This cap closes the rear of a stepper motor and carries its rear bearing. Measured from the stator's end face, outward, a 608 bearing (22 mm outside) lies from -1 to 6 mm, free to slide and pushed outward by 30 N; its 8 mm shaft must stand out 9.5 mm beyond a rear face at 11 mm. The stator has a 35 mm bore and a 56.4 mm square outline with 5.2 mm scallops round a 47.14 mm hole square. The rotor has only 0.1 mm of air and ends at -2.5 mm. Four M3 screws arrive at 50.5 × 31.5 mm and reach 5 mm in. Coil ends, a board and leads fill the space from 18.7 to 25.2 mm off the axis. They reach out to 5.2 mm, save the leads, which reach 7.6 mm within 6 mm of the middle and leave at the top through a grommet 7.5 mm wide. An optional encoder needs M2.5 threads behind: two 19 mm apart across the axis, two 21 mm apart and 15.5 mm above it. Yearly need: 20,000.

With 0.1 mm of air round the rotor, bearing and stator must share one axis. I turn the 34.97 mm register, the 22.01 mm bearing seat and the joint face in one holding, from the stator side. The outside can stay as cast, so the cap is die-cast A380.

An octagonal room, 9 mm deep, takes the coil ends and leaves a 2 mm floor. That is too thin for the encoder's threads, which are drilled 3.8 mm deep and must stay blind to keep screws off the winding. Two bosses inside the room give the upper pair their depth. The other two sit behind the bearing, where a cored hollow leaves a boss round each.

A ring groove in the bearing boss keeps its walls thin for casting. The tie screws thread straight into the cap, so no nuts are needed. The lead notch is open toward the stator and tapers 3° a side, so the die shuts on a slope and the cap slides over a grommet already on its leads.

The model, in FreeCAD:

```python
"""Rear cap."""

import math
import FreeCAD as App
import Part
from FreeCAD import Vector

STOCK = 0.5  # left on cast faces that are machined
CORE_DRAFT = 3
SKIN_DRAFT = 1  # degrees, on the outer walls
SHUT_OFF = 3  # degrees, on the edges of a notch, where one half of a die or mould shuts on the other
CAST_R = 0.8  # inside corners
LEAD, EDGE = 0.3, 0.2  # lead-in chamfer of seats and spigots; broken edges
PLAY = 0.03  # comes off a spigot's diameter
RING_SLIP = 0.01  # H7: the bearing's outer ring slides in its seat, so that the 30 N can push it home
NEMA_SQUARE = 47.14
M3 = 3
M25, M25_PITCH = 2.5, 0.45
FRAME_CORNER_D = 75
FLANGE_L = 15
RING_L = 36
ADAPTER_L = 10.5
ADAPTER_X = FLANGE_L + RING_L
MOTOR_X = ADAPTER_X + ADAPTER_L
MOTOR_W, CAP_L, STACK_L = 56.4, 11, 32
SCALLOP_R = 5.2
MOTOR_EDGE_R = 2
CAP_EDGE_R = 0.6
TIE_PITCH = (50.5, 31.5)
REAR_HOLE_D = 11
ENCODER_SPAN, READER_SPAN, READER_UP = 19, 21, 15.5  # M2.5 holes for an optional encoder
ENCODER_BOSS_D, READER_BOSS_H = 5, 3
ENCODER_THREAD_DEPTH, ENCODER_DRILL_DEPTH = 3.1, 3.8  # all four are blind, so that no screw reaches the bearing or the coils
CAP_ROOM = 25.9
REAR_ROOM_DEPTH = 9
REGISTER_H, BOSS_GROOVE_CIRCLE, BOSS_GROOVE_W, BOSS_GROOVE_DEPTH = 1.8, 29, 2.8, 7
HOLLOW_D = 18.4
HOLLOW_R = 1.2
HOLLOW_FLOOR = 8.5
STATOR_X = MOTOR_X + CAP_L
REAR_CAP_X = STATOR_X + STACK_L
STATOR_BORE = 35
POLES = 8
CORE_L = 12
MAGNET_T = 3
MOTOR_SHAFT_D = 8
COLLAR_L = 1.5
MOTOR_BEARING = dict(bore=MOTOR_SHAFT_D, inner=12.5, outer=22, width=7, ball=4)  # 608
MOTOR_SEAT_D = MOTOR_BEARING["outer"] + RING_SLIP
ROTOR_L = 2 * CORE_L + MAGNET_T
ROTOR_X = STATOR_X + (STACK_L - ROTOR_L) / 2
REAR_BEARING_X = ROTOR_X + ROTOR_L + COLLAR_L
REAR_SEAT_DEPTH = REAR_BEARING_X + MOTOR_BEARING["width"] - REAR_CAP_X
NOTCH_W = 7.5
TIE_HOLES = [(a * TIE_PITCH[0] / 2, b * TIE_PITCH[1] / 2) for a, b in ((1, 1), (-1, 1), (-1, -1), (1, -1))]
ENCODER_HOLES = [(a * ENCODER_SPAN / 2, 0) for a in (1, -1)]
READER_HOLES = [(a * READER_SPAN / 2, READER_UP) for a in (1, -1)]


def lean(depth, angle):
    return depth * math.tan(math.radians(angle))


def rounded(points):
    """A polygon; a third number rounds that corner."""
    corners = []
    for i, (x, y, *radius) in enumerate(points):
        corner = Vector(x, y, 0)
        if not radius:
            corners.append([corner])
            continue
        r = radius[0]
        before, after = points[i - 1], points[(i + 1) % len(points)]
        a = (Vector(before[0], before[1], 0) - corner).normalize()
        b = (Vector(after[0], after[1], 0) - corner).normalize()
        half = a.getAngle(b) / 2
        run = r / math.tan(half)
        middle = corner + (a + b).normalize() * (r / math.sin(half) - r)
        corners.append([corner + a * run, middle, corner + b * run])
    edges = []
    for i, corner in enumerate(corners):
        if len(corner) == 3:
            edges.append(Part.Arc(*corner).toShape())
        edges.append(Part.LineSegment(corner[-1], corners[(i + 1) % len(corners)][0]).toShape())
    return Part.Wire(edges)


def turned(points):
    """A solid turned about Z, from the (radius, z) points of half its section."""
    wire = rounded(points).rotated(Vector(0, 0, 0), Vector(1, 0, 0), 90)
    return Part.Face(wire).revolve(Vector(0, 0, 0), Vector(0, 0, 1), 360)


def octagon(half_width, radius):
    r = half_width / math.cos(math.pi / POLES)
    angles = [(2 * i + 1) * math.pi / POLES for i in range(POLES)]
    return rounded([(r * math.cos(a), r * math.sin(a), radius) for a in angles])


def drafted(outline, z0, z1, angle, edge=0):
    """The outline drawn from z0 to z1, narrowing by the draft angle; edge rounds the far end.

    outline is a function that draws the wire, moved inwards by a given distance.
    """
    near = outline(0).translated(Vector(0, 0, z0))
    far = outline(lean(abs(z1 - z0), angle)).translated(Vector(0, 0, z1))
    solid = Part.makeLoft([near, far], True, True)
    if edge:
        solid = solid.makeFillet(edge, [e for e in solid.Edges if abs(e.CenterOfMass.z - z1) < 0.001])
    return solid


def hole(diameter, z0, z1, chamfer=0.0, point=0):
    """A hole from its mouth at z0 to z1, with a lead-in, and the cone of a drill with that point angle."""
    way, r = math.copysign(1, z1 - z0), diameter / 2
    mouth = [(r + chamfer, z0), (r, z0 + way * chamfer)] if chamfer else [(r, z0)]
    tip = z1 + way * lean(r, 90 - point / 2) if point else z1
    return turned([(0, z0), *mouth, (r, z1), (0, tip)])


def spigot(diameter, z0, z1):
    """The turned outline of a spigot that stands from z0 to z1, from its end to its root."""
    r, way = diameter / 2, math.copysign(1, z1 - z0)
    return [(r - LEAD, z1), (r, z1 - way * LEAD), (r, z0)]


def beyond(outline, z):
    """All that lies between a turned outline and the plane z: what the lathe takes off."""
    return turned([*outline, (outline[-1][0], z), (outline[0][0], z)])


def motor_outline(inset):
    """The motor's square, scalloped round the four mounting screws."""
    half, wall = MOTOR_W / 2 - inset, NEMA_SQUARE / 2 - SCALLOP_R - inset
    edge_r, scallop_r = MOTOR_EDGE_R - inset, SCALLOP_R + inset
    corner = [(half, wall, edge_r), (wall, wall, scallop_r), (wall, half, edge_r)]
    return rounded([(x * c - y * s, x * s + y * c, r) for c, s in ((1, 0), (0, 1), (-1, 0), (0, -1)) for x, y, r in corner])


SWING = FRAME_CORNER_D / 2 + 1


def cap_room(depth):
    """The cored room for the coil ends."""
    return drafted(lambda inset: octagon(CAP_ROOM - inset, MOTOR_EDGE_R - inset), -STOCK, depth, CORE_DRAFT, CAST_R)


def cap_boss(room_depth):
    """The boss that holds the bearing and registers in the stator's bore."""
    tip, r = -REGISTER_H - STOCK, STATOR_BORE / 2 + STOCK
    root = r + lean(room_depth - tip, CORE_DRAFT)
    foot = [(root, room_depth, CAST_R), (root + 2 * CAST_R, room_depth), (root + 2 * CAST_R, room_depth + 1), (0, room_depth + 1)]
    return turned([(0, tip), (r, tip), *foot])


def cap_cores(seat_depth, hole_d, end):
    """The cored bearing seat with the shaft hole, and the groove that thins the boss."""
    tip, r, floor = -REGISTER_H - STOCK, MOTOR_BEARING["outer"] / 2 - STOCK, seat_depth - STOCK
    bore = [(0, tip), (r, tip), (r - lean(floor - tip, CORE_DRAFT), floor, CAST_R), (hole_d / 2 + lean(end - floor, CORE_DRAFT), floor), (hole_d / 2, end), (0, end)]
    middle, half, bottom = BOSS_GROOVE_CIRCLE / 2, BOSS_GROOVE_W / 2, tip + BOSS_GROOVE_DEPTH
    low = half - lean(BOSS_GROOVE_DEPTH, CORE_DRAFT)
    groove = [(middle - half, tip), (middle + half, tip), (middle + low, bottom, CAST_R), (middle - low, bottom, CAST_R)]
    return turned(bore), turned(groove)


CAP_INSIDE = [(0, -REGISTER_H), *spigot(STATOR_BORE - PLAY, 0, -REGISTER_H), (SWING, 0)]


def notch_outline(inset):
    half, y = NOTCH_W / 2 - inset, MOTOR_W / 2
    return rounded([(-half, y - half), (half, y - half), (half, y + half), (-half, y + half)])


def grommet_notch():
    """Its core, which stands out beyond the cap's wall."""
    return drafted(notch_outline, -STOCK, REAR_ROOM_DEPTH, SHUT_OFF)


def hollow_outline(inset):
    """A circle that leaves out the two encoder bosses, with rounded corners."""
    r, boss_r, boss_x = HOLLOW_D / 2, ENCODER_BOSS_D / 2, ENCODER_SPAN / 2
    # centre of the corner's arc, which touches the circle and the boss
    x = ((r - HOLLOW_R) ** 2 + boss_x ** 2 - (boss_r + HOLLOW_R) ** 2) / (2 * boss_x)
    centre = Vector(x, math.sqrt((r - HOLLOW_R) ** 2 - x ** 2), 0)
    to_circle = Vector(centre).normalize()
    to_boss = (Vector(boss_x, 0, 0) - centre).normalize()
    corner_r = HOLLOW_R - inset
    outer = centre + to_circle * corner_r
    middle = centre + (to_circle + to_boss).normalize() * corner_r
    inner = centre + to_boss * corner_r

    def flipped(p):
        return Vector(-p.x, p.y, 0)

    half = [
        (Vector(inner.x, -inner.y, 0), Vector(boss_x - boss_r - inset, 0, 0), inner),
        (inner, middle, outer),
        (outer, Vector(0, r - inset, 0), flipped(outer)),
        (flipped(outer), flipped(middle), flipped(inner)),
    ]
    return Part.Wire([Part.Arc(a * s, b * s, c * s).toShape() for s in (1, -1) for a, b, c in half])


def rear_cap_casting():
    casting = drafted(motor_outline, -STOCK, CAP_L, SKIN_DRAFT, CAP_EDGE_R)
    casting = casting.cut(cap_room(REAR_ROOM_DEPTH))
    casting = casting.cut(grommet_notch()).removeSplitter()
    casting = casting.fuse(cap_boss(REAR_ROOM_DEPTH)).removeSplitter()
    boss_r = ENCODER_BOSS_D / 2
    for x, y in READER_HOLES:
        boss = Part.makeCone(boss_r, boss_r - lean(READER_BOSS_H, CORE_DRAFT), READER_BOSS_H, Vector(x, y, REAR_ROOM_DEPTH), Vector(0, 0, -1))
        casting = casting.fuse(boss).removeSplitter()
    for core in cap_cores(REAR_SEAT_DEPTH, REAR_HOLE_D, CAP_L):
        casting = casting.cut(core)
    hollow = drafted(hollow_outline, REAR_SEAT_DEPTH - STOCK, HOLLOW_FLOOR, CORE_DRAFT, CAST_R)
    return casting.cut(hollow).removeSplitter()


cap = rear_cap_casting()
cap = cap.cut(beyond(CAP_INSIDE, -REGISTER_H - 1))
cap = cap.cut(hole(MOTOR_SEAT_D, -REGISTER_H, REAR_SEAT_DEPTH, LEAD))
for x, y in TIE_HOLES:
    cap = cap.cut(hole(M3, CAP_L, 0, EDGE).translated(Vector(x, y, 0)))
for x, y in ENCODER_HOLES + READER_HOLES:
    cap = cap.cut(hole(M25, CAP_L, CAP_L - ENCODER_THREAD_DEPTH, EDGE).translated(Vector(x, y, 0)))
    cap = cap.cut(hole(M25 - M25_PITCH, CAP_L, CAP_L - ENCODER_DRILL_DEPTH, point=140).translated(Vector(x, y, 0)))

result = cap.removeSplitter()
Part.show(result)
```
